- Supports the free corner of a closed lid, so that it lies flush with the hood's roof and does not drop into the opening.
- Datum: the end edge of the roof's opening. The lid's edge stands 2 mm inside it.
- Roof and lid are both 1.2 mm steel sheet, with their outer faces level.
- Along the lid, 150 mm is free between the hinge side and the rounded front corner.
- Load: a person leaning on the lid's corner with 300 N.
- Mirrors and wiring lie below: no sharp corners, and as little depth as possible.
- 600 a year.

Roof and lid have the same thickness, so their undersides are level too. A flat plate under the joint therefore sets the lid flush by itself, with no bend or adjustment.

The stop is a 110 x 35 mm piece of 2 mm DC01, laser cut with 4 mm corners and welded under the roof. Of its 35 mm width, 21.5 mm lies under the roof for the weld and 13.5 mm stands out into the opening. The lid rests on the last 11.5 mm.

With the whole 300 N at the tip, the bending moment at the roof's edge is 300 x 13.5 = 4050 N mm. The section modulus is 110 x 2²/6 = 73 mm³, so the stress is 55 MPa, well inside what mild sheet takes. The 110 mm length spreads the load along the thin roof and fits the free 150 mm.

The model, in CadQuery:

```python
"""Lid stop. The origin is the middle of its upper face: z = 0 is the roof's underside, and the edge of the roof's opening runs along x at y = -4, with the opening towards -y."""

import cadquery as cq

STIFF = 2
LID_STOP = (110, 35)

result = (
    cq.Workplane("XY")
    .workplane(offset=-STIFF)
    .rect(*LID_STOP)
    .extrude(STIFF)
    .edges("|Z")
    .fillet(4)
)
```
